Four of these carry a folding panel stand. They cross in pairs, each pair turning on a bolt, and come off for packing. Heights run along the leg from the pivot axis.

- Pivot: an M8 bolt's plain shank, square to the leg. The crossing leg's centre is 28 mm away along the bolt.
- Upper end: plugs into a tube of 25 mm outside and 22 mm bore, whose mouth must seat at +187 mm. At least 50 mm must go in.
- An M8 bolt pins that joint at +210 mm, at 90° to the pivot, through 8.5 mm holes in the outer tube. It must not carry the thrust.
- Lower end at −634 mm, in a rubber cap with a 24 mm bore, 27 mm deep.
- Bending about the pivot axis: 134 Nm at the pivot; 1.5 on yield wanted.
- Wet floors and paint mist, so it is protected all over.
- No welding; a bench press is available.
- 80,000 a year.

134 Nm at the pivot decides the section. S355 tube of 25 x 1.5 mm has a modulus of 614 mm³, so it sees 218 MPa against 355, a factor of 1.6. A 1.2 mm wall would leave 1.35. The pivot hole follows the bending axis, so it pierces the walls where bending stress is least.

The upper end is swaged on the press to 21.5 mm, which saves a second piece and a weld. Powder coat leaves about 0.35 mm of play in the 22 mm bore. The spigot goes in 70 mm, and its last 4 mm taper to 20 mm to find the bore.

A 45° shoulder reaches 22 mm diameter at +187 mm, where the outer tube's mouth seats. The spigot's cross hole is 9 mm against 8.5 outside, so the shoulder takes the thrust before the bolt does.

A 6 mm hole, 52 mm above the lower end and clear of the cap, lets the leg hang and drain on the coating line.

The part in FreeCAD (millimetres):

```python
"""Leg."""

from math import radians, tan
import FreeCAD as App
import Part
from FreeCAD import Vector

TUBE_D = 25
WALL = 1.5  # one welded precision tube for top tubes and legs, its bore true within 0.2
HOOK_AT = 210
SEAM_AT = 187
BOLT_HOLE = 8.5  # for M8
LEG_BELOW = 634
HANG_HOLE = 6  # the leg hangs and drains by it on the coating line
HANG_AT = 52  # from the leg's lower end
SPIGOT_D = 21.5  # sized by the die; once coated it has 0.35 of play in the top tube
SPIGOT_L = 70
SPIGOT_HOLE = 9  # wider than the top tube's, so that the shoulder takes the thrust
SHOULDER = 45  # degrees
NOSE_L = 4  # lead-in
NOSE_D = 20
SHOULDER_FROM = SEAM_AT - WALL / tan(radians(SHOULDER))
SHOULDER_TO = SHOULDER_FROM + (TUBE_D - SPIGOT_D) / 2 / tan(radians(SHOULDER))
LEG_TOP = SEAM_AT + SPIGOT_L

tube = Part.makeCylinder(TUBE_D / 2, SHOULDER_FROM + LEG_BELOW, Vector(0, 0, -LEG_BELOW))
shoulder = Part.makeCone(TUBE_D / 2, SPIGOT_D / 2, SHOULDER_TO - SHOULDER_FROM, Vector(0, 0, SHOULDER_FROM))
spigot = Part.makeCylinder(SPIGOT_D / 2, LEG_TOP - NOSE_L - SHOULDER_TO, Vector(0, 0, SHOULDER_TO))
nose = Part.makeCone(SPIGOT_D / 2, NOSE_D / 2, NOSE_L, Vector(0, 0, LEG_TOP - NOSE_L))

leg = tube.multiFuse([shoulder, spigot, nose]).Solids[0]
ends = [face for face in leg.Faces if isinstance(face.Surface, Part.Plane)]
leg = leg.makeThickness(ends, -WALL, 1e-4, True, False, 0, 0)

bolt_hole = Part.makeCylinder(BOLT_HOLE / 2, 2 * TUBE_D, Vector(-TUBE_D, 0, 0), Vector(1, 0, 0))
hang_hole = Part.makeCylinder(HANG_HOLE / 2, 2 * TUBE_D, Vector(0, -TUBE_D, HANG_AT - LEG_BELOW), Vector(0, 1, 0))
spigot_hole = Part.makeCylinder(SPIGOT_HOLE / 2, 2 * TUBE_D, Vector(0, -TUBE_D, HOOK_AT), Vector(0, 1, 0))

result = leg.cut(bolt_hole).cut(hang_hole).cut(spigot_hole)
Part.show(result)
```
